Leaked samples, up to 24 ml, collect about 2.5 mm deep on the floor of a centrifuge's bowl, and this part keeps them off the motor that stands up through the floor. Heights count from the floor's upper face, on the motor's axis: the hole in the floor is 54 mm in diameter and its edge 2.5 mm thick; the motor, 42 mm in diameter, ends at 11.4 mm; a 15 mm hub turns above it at up to 12,000 rpm; and the rotor's underside passes at 23.5 mm. Motor and hub sway on soft mounts and need 3 mm of space all round, cooling air has to escape upward along the hub, and the bowl is wiped with soap or 70% ethanol. Production is 4,000 a year.

The part has to seal at the floor yet stay open round the hub, so it is a cap with a hole in its top. I mould it in EPDM, which stands ethanol and can be snapped into the floor without screws.

A groove takes the edge of the hole. Its root is 0.3 mm larger in radius than the hole, and the foot above presses 0.3 mm into the floor, so liquid meets two squeezed faces. A bead below reaches 1.3 mm under the edge and holds the cap down. It is bevelled to enter from above, and the rubber stretches enough to leave the mould.

The 2 mm wall rises to 18 mm, far above the spill and 5.5 mm below the rotor. Inside, it keeps 3 mm from the motor's side and 4.6 mm from its top. The top closes in to a 21 mm hole, which leaves the hub its 3 mm and the air π × (10.5² − 7.5²) = 170 mm².

The part in build123d (millimetres):

```python
"""Collar, about the motor's axis. The upper face of the bowl's floor lies at z = BOWL_Z, not at 0."""

from build123d import *

WALL = 2.5
BOWL_Z = 47
BOWL_HOLE_R = 27
COLLAR_Z = 65
COLLAR_SQUEEZE = 0.3  # in the hole and on the floor, so that a spill stays in the bowl
COLLAR_GAP = 3  # round the hub: room to sway, and no more air than cools the motor
HUB_D = 15


def rounded(corners):
    """A face from corners (x, y, radius)."""
    with BuildSketch() as face:
        Polygon(*[c[:2] for c in corners], align=None)
        for x, y, r in corners:
            if r:
                fillet(face.vertices().sort_by_distance((x, y, 0))[0], r)
    return face.sketch if face.face().normal_at().Z > 0 else Sketch([-face.face()])


def turned(corners):
    """A solid about z from corners (r, z) or (r, z, radius)."""
    with BuildPart() as solid:
        with BuildSketch(Plane.XZ):
            add(rounded([(*c, 0)[:3] for c in corners]))
        revolve(axis=Axis.Z)
    return solid.part


r, under, top, neck = BOWL_HOLE_R, BOWL_Z - WALL, COLLAR_Z, HUB_D / 2 + COLLAR_GAP
root = r + COLLAR_SQUEEZE

result = turned([(r - 2, under - 2), (r, under - 2), (root + 1, under - 0.6), (root + 1, under), (root, under), (root, BOWL_Z), (r + 3, BOWL_Z),
               (r + 4, BOWL_Z - COLLAR_SQUEEZE), (r + 4, BOWL_Z + 1.5), (r - 0.8, BOWL_Z + 9, 6), (r - 1.4, top, 3), (neck, top), (neck, top - 2),
               (r - 3.4, top - 2, 1), (r - 2.8, BOWL_Z + 8), (r - 2, BOWL_Z)])
```
